- Holds a magnetic sensor over the right-hand rail of a spraying cart, where magnets mark the row's ends.
- Datum: the cart's centreline on the flat underside of its belly. Two M5 threads open downward there, 10 and 32 mm to the right.
- The sensor has an M12 body, upright, held by two nuts 18 mm across flats. It must be settable from 245 to 325 mm right of the centreline, as the wheels are moved.
- The arm passes midway between two wheels, whose flanges leave 77 mm. Tyres narrow that gap to 20 mm from 29 mm beyond the sensor's axis, at every setting.
- It carries 30 g and a cable, with shaking and knocks from leaves.
- It must not disturb the magnets' field.
- Wet, with crop chemicals; 300 a year.

A steel arm would draw the magnets' field, so this one is stainless 304 sheet, 2.5 mm, laser cut and folded. It needs no paint.

The adjustment is one 5.5 mm slot with 102 mm between its end centres. The two screws stand 22 mm apart, which leaves exactly the 80 mm of travel, and both screws hold at either end.

At the widest setting the sensor hangs 293 mm beyond the outer screw. A flat strip would nod there, so both long edges are folded down. The channel is 38 mm wide and 15 mm deep, about sixty times as stiff as a flat strip of that width. It still passes the 77 mm between the wheels, and the sensor's nut and the screw heads fit between the flanges.

The 12.4 mm sensor hole lies 14 mm from the outer end, so the arm stops 15 mm short of the tyres.

CAD program (FreeCAD, mm):

```python
"""Sensor arm. A channel that carries the marker sensor over the right rail; its slot lets it be set to the tread.

Drawn at the narrowest setting: x = 0 is the cart's centreline and -x its right, z is up.
The belly's underside lies at z = 2.5, on top of the sheet.
"""

import FreeCAD as App
import Part
from FreeCAD import Vector
from math import sqrt

SIDES = (1, -1)
STRAP = 2.5
CLEAR = {3: 3.4, 4: 4.5, 5: 5.5, 6: 6.6, 8: 9}  # clearance holes
CHAIN_PITCH = 9.525
WHEELBASE = 34 * CHAIN_PITCH
TREAD_TRAVEL = 80
SENSOR_AT, SENSOR_SCREWS = (-245, WHEELBASE / 2), (-10, -32)


def slot(x0, x1, width, height):
    """A slot along x between two centres, from z = 0 up."""
    r = width / 2
    edges = [
        Part.LineSegment(Vector(x0, -r, 0), Vector(x1, -r, 0)).toShape(),
        Part.Arc(Vector(x1, -r, 0), Vector(x1 + r, 0, 0), Vector(x1, r, 0)).toShape(),
        Part.LineSegment(Vector(x1, r, 0), Vector(x0, r, 0)).toShape(),
        Part.Arc(Vector(x0, r, 0), Vector(x0 - r, 0, 0), Vector(x0, -r, 0)).toShape(),
    ]
    return Part.Face(Part.Wire(edges)).extrude(Vector(0, 0, height))


def channel(x0, x1, half, length, t):
    """A sheet with a flange bent down along each side; half is the flat's half width, length the flanges'."""
    def lines(*points):
        return Part.makePolygon([Vector(x0, y, z) for y, z in points]).Edges

    def bend(side, r):
        return Part.Arc(
            Vector(x0, side * half, r - t),
            Vector(x0, side * (half + r / sqrt(2)), r / sqrt(2) - t),
            Vector(x0, side * (half + r), -t),
        ).toShape()

    inside, outside, low = half + t, half + 2 * t, -t - length
    right, left = SIDES
    edges = [
        *lines((-half, t), (half, t)),
        bend(right, 2 * t),
        *lines((outside, -t), (outside, low), (inside, low), (inside, -t)),
        bend(right, t),
        *lines((half, 0), (-half, 0)),
        bend(left, t),
        *lines((-inside, -t), (-inside, low), (-outside, low), (-outside, -t)),
        bend(left, 2 * t),
    ]
    return Part.Face(Part.Wire(edges)).extrude(Vector(x1 - x0, 0, 0))


inner, half = SENSOR_SCREWS[0] + TREAD_TRAVEL, 14
ends = (SENSOR_AT[0] - 14, inner + 10)
flange = 10
arm = channel(*ends, half, flange, STRAP)

# the flanges' free corners
corners = [e for e in arm.Edges
           if abs(e.CenterOfMass.z + STRAP + flange) < 0.01 and abs(e.Length - STRAP) < 0.01]
arm = arm.makeFillet(3, corners)

arm = arm.cut(Part.makeCylinder(12.4 / 2, STRAP, Vector(SENSOR_AT[0], 0, 0)))
arm = arm.cut(slot(SENSOR_SCREWS[1], inner, CLEAR[5], STRAP))

result = arm
Part.show(result)
```
